We need a carrier for eight spring contacts in an RJ45 port. It pushes their tails into a circuit board, and takes the moment when a plug lifts them.

With y from the port's face and z from the nose's underside, the contacts are 0.3 mm bronze strips at 1.02 pitch, alternately at z 11.5 and 9.5. Their roots are 1.5 wide with a 0.8 hole at y 15.25, and free forward of y 14.6. The board's face is at y 16.2; pressing a tail in takes 30 N. A plug lifts each strip with 1.53 N at y 7.

The housing's bay is 12.2 wide from z 11.3 to 14.8 at y 2.4, and its sides and roof draft outward by 0.5° each toward the board. It is open below over the middle 9, and fully behind y 9.8; a comb ends at y 4. Below z 10.1, housing arms 12.4 apart flex inward 0.6 each during assembly. Plugs stay in for years at 60 °C. V-0 plastic; 2,000,000 a year.

Plugs stay in for years, so creep decides the material: PBT with 30% glass, V-0. It is moulded round the contacts, and melt through each 0.8 mm hole locks the root. At 30 N that plug of plastic shears at 30 / (2 x 0.5) = 30 MPa.

A bar fills the 1.6 mm between the free beams and the board. Eight blades lift with 12 N, well forward of it, so two runners, 1.3 mm wide, reach to y 4.2 and lean on the bay's roof above the blades. They stop 0.2 mm short of the comb and have lead-ins at their ends. The whole is 12.1 mm wide, to slide in the bay.

The lower contacts need plastic below the bar. This apron goes down to z 8.3 but is only 10 mm wide, which leaves each housing arm 1.2 mm to flex.

The part in FreeCAD (millimetres):

```python
"""Holder."""

from math import radians, tan
import FreeCAD as App
import Part
from FreeCAD import Vector

NOSE_H = 16
EDGE_R = 0.3
LENGTH = 34
MID_Y = LENGTH / 2
DRAFT = 0.5
PLAY = 0.1
SLOPE = tan(radians(DRAFT))
CATCH_Y = 2.4
PINS, PITCH = 8, 1.02
PIN_X = [(n - (PINS - 1) / 2) * PITCH for n in range(PINS)]
BAY_W = 12.2
BAY_TOP = 14.8
BOARD_T = 1.6
BOARD_Y = MID_Y - BOARD_T / 2
STRIP_T, CONTACT_W, ROOT_W = 0.3, 0.45, 1.5
LEVEL_Z = (11.5, 9.5)  # of the straight and the stepped contact
TAPER_Y, ROOT_Y, SHOULDER_Y, ANCHOR_D = 9.1, 14.6, 15.9, 0.8
TAIL_W, TAIL_OUT = 0.7, 0.8
TAIL_Y, ANCHOR_Y = BOARD_Y + BOARD_T + TAIL_OUT, (ROOT_Y + SHOULDER_Y) / 2
CONTACT_WIDTHS = [(TAPER_Y, CONTACT_W), (ROOT_Y, ROOT_W), (SHOULDER_Y, ROOT_W), (SHOULDER_Y, TAIL_W), (TAIL_Y, TAIL_W)]
HOLDER_Y, RUNNER_W, RUNNER_LEAD, APRON_W, APRON_Z = 4.2, 1.3, 0.6, 10, 8.3
HOLDER_W, RUNNER_Z = BAY_W - PLAY, LEVEL_Z[0] - STRIP_T / 2
X_AXIS, Z_AXIS = Vector(1, 0, 0), Vector(0, 0, 1)


def frustum(width, depth, height, end_width, end_depth):
    """A frustum that stands on the origin, with these sizes along x and y."""
    wedge = Part.makeWedge(
        -width / 2, 0, -depth / 2, -end_depth / 2, -end_width / 2,
        width / 2, height, depth / 2, end_depth / 2, end_width / 2,
    )
    return wedge.rotated(Vector(), X_AXIS, 90)


def rounded_frustum(width, depth, height, radius, end_radius):
    """A frustum with conical corners, whose axes are width and depth apart."""
    along_x = frustum(width + 2 * radius, depth, height, width + 2 * end_radius, depth)
    along_y = frustum(width, depth + 2 * radius, height, width, depth + 2 * end_radius)
    corners = []
    for turn, (x, y) in enumerate([(1, 1), (-1, 1), (-1, -1), (1, -1)]):
        center = Vector(x * width / 2, y * depth / 2, 0)
        corner = Part.makeCone(radius, end_radius, height, center, Z_AXIS, 90)
        corners.append(corner.rotated(center, Z_AXIS, 90 * turn))
    return along_x.multiFuse([along_y] + corners).removeSplitter()


def block(width, z0, z1, wide_end, narrow_end, at, radius):
    """A block along y with draft, which has these sizes at y = at."""
    grow = 2 * SLOPE * abs(wide_end - at)
    way = 1 if narrow_end > wide_end else -1
    length = abs(wide_end - narrow_end)
    solid = rounded_frustum(
        width + grow - 2 * radius, z1 - z0 + grow - 2 * radius, length, radius, radius - SLOPE * length
    )
    return solid.rotated(Vector(), X_AXIS, -90 * way).translated(Vector(0, wide_end, (z0 + z1) / 2))


def both_flanks(widths):
    """The corners (x, y) of an outline that has these widths along y."""
    return [(way * width / 2, y) for way in (1, -1) for y, width in widths[::way]]


def contact_root(stepped):
    """The flat part of a contact, which sits in the holder."""
    z = LEVEL_Z[stepped] - STRIP_T / 2
    points = [Vector(x, y, z) for x, y in both_flanks(CONTACT_WIDTHS)]
    root = Part.Face(Part.makePolygon(points + points[:1])).extrude(Vector(0, 0, STRIP_T))
    # the holder's melt flows through and locks the root
    return root.cut(Part.makeCylinder(ANCHOR_D / 2, STRIP_T, Vector(0, ANCHOR_Y, z)))


# a bar with two runners
inner_x = HOLDER_W / 2 - RUNNER_W
bar_h = NOSE_H - RUNNER_Z
bar_draft = SLOPE * bar_h
bar_l = BOARD_Y - HOLDER_Y
part = frustum(HOLDER_W, bar_l, bar_h, HOLDER_W - 2 * bar_draft, bar_l - 2 * bar_draft)
part = part.translated(Vector(0, (HOLDER_Y + BOARD_Y) / 2, RUNNER_Z))
gap = rounded_frustum(2 * inner_x, ROOT_Y, bar_h, 0, bar_draft)
part = part.cut(gap.translated(Vector(0, ROOT_Y / 2, RUNNER_Z)))
part = part.common(block(HOLDER_W, APRON_Z, BAY_TOP, BOARD_Y, HOLDER_Y, at=CATCH_Y, radius=EDGE_R))

# lead-ins for rails and roof
for z in (RUNNER_Z, BAY_TOP):
    points = [
        Vector(-HOLDER_W, HOLDER_Y + dy * RUNNER_LEAD, z + dz * RUNNER_LEAD)
        for dy, dz in [(1, 0), (0, 1), (-1, 0), (0, -1), (1, 0)]
    ]
    part = part.cut(Part.Face(Part.makePolygon(points)).extrude(Vector(2 * HOLDER_W, 0, 0)))

# apron for the lower level, narrow enough for the hook arms to bend
apron_l, apron_h = BOARD_Y - ROOT_Y, RUNNER_Z - APRON_Z
apron_draft = SLOPE * apron_h
apron = frustum(APRON_W, apron_l, apron_h, APRON_W - 2 * apron_draft, apron_l - 2 * apron_draft)
apron = apron.rotated(Vector(), X_AXIS, 180).translated(Vector(0, (ROOT_Y + BOARD_Y) / 2, RUNNER_Z))
part = part.fuse(apron).removeSplitter()

for n, x in enumerate(PIN_X):
    part = part.cut(contact_root(stepped=n % 2).translated(Vector(x, 0, 0)))

result = part.removeSplitter()
Part.show(result)
```
